Front half of a robot's head, 60 a year. Origin is the head's middle; x is across, y rearward, z up.

- Rear half: meets it at y = 0.
- Inner bracket: front face at y = -60, 3.4 mm holes at (x, z) = (±61, -62) and (±32, 53), screws from behind.
- Visor: 2 mm acrylic, 168 x 110, centred at z = -9, flush with the face.
- Ear rings: on flats at x = ±109, screws on a 90 mm circle.
- Crown: sits on a plane through z = 97 on the axis, falling 19° to the front; a 9 mm lens looks out at z = 73.
- Neck: a 72 mm tube ending in a ball of 54 mm radius about the tilt axis, z = -29. The head nods ±15° on it, and no finger may get in.
- Collar: top at z = -118.

Nearly every feature here points a different way: posts backward, ear bosses sideways, a hollow for the neck below. Sintered PA12 allows all of them in one piece with a 2.4 mm wall, filled and painted afterwards.

The visor lies in a rebate 2.1 mm deep, with 0.4 mm of play round it and a 5 mm ledge behind for the bond. Four 9 mm posts reach back to the bracket and take M3 inserts, so no screw shows in the face. Two bosses at each ear take tapping screws. A ledge under the crown gives it a bonding face.

Below is half of a closed pocket. It is hollowed to a 56 mm radius about the tilt axis, which keeps 2 mm to the neck's ball through the whole nod. Its slot is 82 mm wide, 5 mm clear of the neck on each side, and long from front to rear, where the neck swings.

The part in CadQuery (millimetres):

```python
"""Face shell."""

import math
import cadquery as cq

TILT_Z = 1400
PRINTED_WALL = 2.4
SEAM = 0.4
BOND = 0.1
FAR = 700
HEAD_Z, HEAD_HALF, HEAD_R, EAR_X = 1429, 127, 119, 109
VISOR_W, VISOR_H, VISOR_Z, VISOR_BOW, VISOR_CORNER, VISOR_T, VISOR_LEDGE = 168, 110, -9, 150, 38, 2, 5
CROWN_UP, CROWN_LEAN, CROWN_OPENING = 92, 19, 124
LENS_D, LENS_Z = 9, 73
NECK_SLOT = (160, 82)
BALL_R = 54
BALL_GAP = 2
ROOF_DROP = 27.5
EAR_SCREW_R = 45
FACE_SCREWS = [(s * x, z) for x, z in ((61, -62), (32, 53)) for s in (1, -1)]
WEB_Y = -60
CROWN_NORMAL = cq.Vector(0, -math.sin(math.radians(CROWN_LEAN)), math.cos(math.radians(CROWN_LEAN)))
CROWN_PLANE = cq.Plane(origin=CROWN_NORMAL * CROWN_UP, xDir=(1, 0, 0), normal=CROWN_NORMAL)


def skull(depth=0):
    """The solid that lies depth under the outside of the head, about its middle: a ball with a flat for each ear."""
    half, r, ear = HEAD_HALF - depth, HEAD_R - depth, EAR_X - depth
    angle = math.acos(ear / half)
    tilt = math.radians(80)
    return (
        cq.Workplane(cq.Plane(origin=(0, 0, 0), xDir=(1, 0, 0), normal=(0, math.sin(tilt), math.cos(tilt))))
        .moveTo(-ear, 0)
        .lineTo(ear, 0)
        .lineTo(ear, r * math.sin(angle))
        .ellipseArc(half, r, math.degrees(angle), 180 - math.degrees(angle))
        .close()
        .revolve(360, (0, 0, 0), (1, 0, 0))
    )


def below_crown(depth=0):
    return cq.Workplane(CROWN_PLANE).workplane(offset=-depth).rect(FAR, FAR).extrude(-FAR)


def visor_block(more=0):
    """Outline of the visor, grown by more and carried out through the face."""
    x, top, bow = VISOR_W / 2 + more, VISOR_H / 2 + more, VISOR_BOW + more
    z = top - bow + math.sqrt(bow**2 - x**2)
    return (
        cq.Workplane("XZ", origin=(0, 0, VISOR_Z))
        .moveTo(-x, -z)
        .threePointArc((0, -top), (x, -z))
        .lineTo(x, z)
        .threePointArc((0, top), (-x, z))
        .close()
        .extrude(FAR)
        .edges("|Y")
        .fillet(VISOR_CORNER + more)
    )


# Face half of the head: open at ears and crown, with a ledge for the crown
front = cq.Workplane("XZ", origin=(0, -BOND, 0)).rect(FAR, FAR).extrude(FAR)
face = (
    skull()
    .intersect(below_crown())
    .intersect(front)
    .cut(skull(PRINTED_WALL).intersect(below_crown(PRINTED_WALL)))
    .cut(cq.Workplane(CROWN_PLANE).circle(CROWN_OPENING / 2).extrude(-4))
    .cut(cq.Workplane("YZ").circle(EAR_SCREW_R - 7).extrude(EAR_X + 1, both=True))
)

# Bosses for the ear screws
offset = EAR_SCREW_R / math.sqrt(2)
for s in (1, -1):
    ear = cq.Workplane("YZ", origin=(s * EAR_X, 0, 0)).pushPoints([(-offset, offset), (-offset, -offset)])
    face = face.union(ear.circle(3.5).extrude(-s * 9))
    face = face.cut(ear.circle(1.15).extrude(-s * 9))

# Pocket of the neck
axis = (0, 0, TILT_Z - HEAD_Z)
roof_z = TILT_Z - HEAD_Z - ROOF_DROP
roof_top = cq.Workplane("XY", origin=(0, 0, roof_z + PRINTED_WALL))
ball = (
    cq.Workplane("XY", origin=axis)
    .sphere(BALL_R + BALL_GAP + PRINTED_WALL)
    .intersect(roof_top.rect(FAR, FAR).extrude(-FAR))
)
pocket = (
    cq.Workplane("XY", origin=(0, 0, roof_z + PRINTED_WALL))
    .slot2D(NECK_SLOT[0] + 2 * PRINTED_WALL, NECK_SLOT[1] + 2 * PRINTED_WALL, 90)
    .extrude(-FAR)
    .union(ball)
    .intersect(skull(1))
    .intersect(front)
)
face = (
    face.union(pocket)
    .cut(cq.Workplane("XY", origin=(0, 0, roof_z)).slot2D(*NECK_SLOT, 90).extrude(-FAR))
    .cut(cq.Workplane("XY", origin=axis).sphere(BALL_R + BALL_GAP))
)

# Rebate of the visor, and posts to the head bracket
posts = cq.Workplane("XZ", origin=(0, WEB_Y, 0)).pushPoints(FACE_SCREWS).circle(4.5).extrude(FAR)
screw_holes = cq.Workplane("XZ", origin=(0, WEB_Y, 0)).pushPoints(FACE_SCREWS).circle(2).extrude(8)
rebate = (
    visor_block(3)
    .cut(skull(VISOR_T + PRINTED_WALL))
    .union(posts)
    .cut(screw_holes)
    .intersect(skull(1))
)
face = (
    face.union(rebate)
    .cut(visor_block(SEAM).cut(skull(VISOR_T + BOND)))
    .cut(visor_block(-VISOR_LEDGE).cut(skull(VISOR_T + PRINTED_WALL + 1)))
    .cut(cq.Workplane("XZ", origin=(0, 0, LENS_Z)).circle(LENS_D / 2 + 0.5).extrude(FAR))
)

result = face
```
